A planet gear rolls between a sun of 18 teeth and a fixed ring of 72, module 0.6 and pressure angle 20°, with its axis 13.5 mm from the sun's. It turns at up to 320 rpm on a 5 mm pin, through a bronze bush 9 mm outside and 5 mm long, and has 7.3 mm of room between a washer and a carrier. The pin takes 69 N and each mesh half of that, in grease. The sun sits on a motor's shaft, goes in endways after the planets and follows the shaft's run-out, so each mesh needs about 0.05 mm of backlash, of which sun and ring each give 0.012 mm. With three in each gearhead, 900 are needed a year.

(72 - 18) / 2 gives 27 teeth. A width of 7 mm leaves 0.3 mm of end play in the room given.

The load is light: 35 N over the 5 mm of full tooth that meets the sun makes about 35 / (5 × 0.6 × 0.35) = 33 MPa at the root. Wear decides instead, as the teeth roll without end. So the gear is hobbed from 16MnCr5, case hardened and ground.

Sun and ring give little backlash, so the planet's own teeth are made 0.036 mm thin. Each mesh then has 0.048 mm.

The bush is pressed into a 9 mm bore, and 2.85 mm of rim stays under the teeth. Both ends of the teeth have a lead-in, 0.7 mm along them at the tips, because the sun is pushed in endways after the planets. Both ends are alike, so the gear can't be fitted the wrong way round.

The model, in FreeCAD:

```python
"""First planet."""

import math
import FreeCAD as App
import Part
from FreeCAD import Vector

EDGE = 0.3
MODULE = 0.6
PRESSURE_ANGLE = 20
PLANET1_TEETH = 27
PLANET1_W = 7
BUSH_D = 9
PLANET1_THINNING = 0.036  # the first stage's backlash takes up the run-out of the motor's shaft, pilot and sun
TOOTH_LEAD = (1.2, 0.7)  # chamfer on the ends of the teeth: down their depth, and along them


def polar(radius, degrees):
    return Vector(radius * math.cos(math.radians(degrees)), radius * math.sin(math.radians(degrees)), 0)


def arc(start, middle, end):
    return Part.Arc(start, middle, end).toShape()


def tooth_half_angle(teeth, radius, thinning):
    """Half the angle that an involute tooth takes up at a radius."""
    pitch_r = MODULE * teeth / 2
    pressure = math.radians(PRESSURE_ANGLE)
    roll = math.acos(min(1, pitch_r * math.cos(pressure) / radius))
    return math.degrees((math.pi * MODULE / 2 - thinning) / (2 * pitch_r) + math.tan(pressure) - pressure - math.tan(roll) + roll)


def gear_outline(teeth, thinning, root_fillet=MODULE / 3):
    """Involute teeth; the first stands on +X."""
    pitch_r = MODULE * teeth / 2
    root, tip = pitch_r - 1.25 * MODULE, pitch_r + MODULE
    start = max(root, pitch_r * math.cos(math.radians(PRESSURE_ANGLE)))
    radii = (start, (start + tip) / 2, tip)
    foot = tooth_half_angle(teeth, start, thinning)

    # the root fillet touches the root circle and the radial foot of the tooth
    centre_r = root + root_fillet
    fillet_top = math.sqrt(centre_r**2 - root_fillet**2)
    fillet_end = foot + math.degrees(math.asin(root_fillet / centre_r))

    pitch = 360 / teeth
    edges = []
    for i in range(teeth):
        turn = i * pitch
        lower, upper = ([polar(r, turn + side * tooth_half_angle(teeth, r, thinning)) for r in radii] for side in (-1, 1))
        fillets = []
        for side in (-1, 1):
            low = polar(root, turn + side * fillet_end)
            high = polar(fillet_top, turn + side * foot)
            centre = polar(centre_r, turn + side * fillet_end)
            towards = (low + high) * 0.5 - centre
            middle = centre + towards * (root_fillet / towards.Length)
            fillets.append((low, middle, high))
        (low1, middle1, high1), (low2, middle2, high2) = fillets
        edges += [
            arc(low1, middle1, high1),
            Part.makeLine(high1, lower[0]),
            arc(*lower),
            arc(lower[2], polar(tip, turn), upper[2]),
            arc(upper[2], upper[1], upper[0]),
            Part.makeLine(upper[0], high2),
            arc(high2, middle2, low2),
            arc(low2, polar(root, turn + pitch / 2), polar(root, turn + pitch - fillet_end)),
        ]
    return Part.Face(Part.Wire(edges))


teeth = PLANET1_TEETH
width = PLANET1_W
bore = BUSH_D
thinning = PLANET1_THINNING

tip, (down, along) = MODULE * (teeth / 2 + 1), TOOTH_LEAD

# turned blank, with the lead of the teeth at both ends
blank = Part.makeCone(tip - down, tip + down, 2 * along).multiFuse([
    Part.makeCylinder(tip + down, width - 4 * along, Vector(0, 0, 2 * along)),
    Part.makeCone(tip + down, tip - down, 2 * along, Vector(0, 0, width - 2 * along)),
])
blank = blank.cut([
    Part.makeCylinder(bore / 2, width),
    Part.makeCone(bore / 2 + EDGE, bore / 2, EDGE),
    Part.makeCone(bore / 2, bore / 2 + EDGE, EDGE, Vector(0, 0, width - EDGE)),
])
blank.rotate(Vector(0, 0, 0), Vector(0, 0, 1), 180)  # puts the seam of the cones between two teeth

gear = gear_outline(teeth, thinning).extrude(Vector(0, 0, width))
result = gear.common(blank).removeSplitter()
Part.show(result)
```
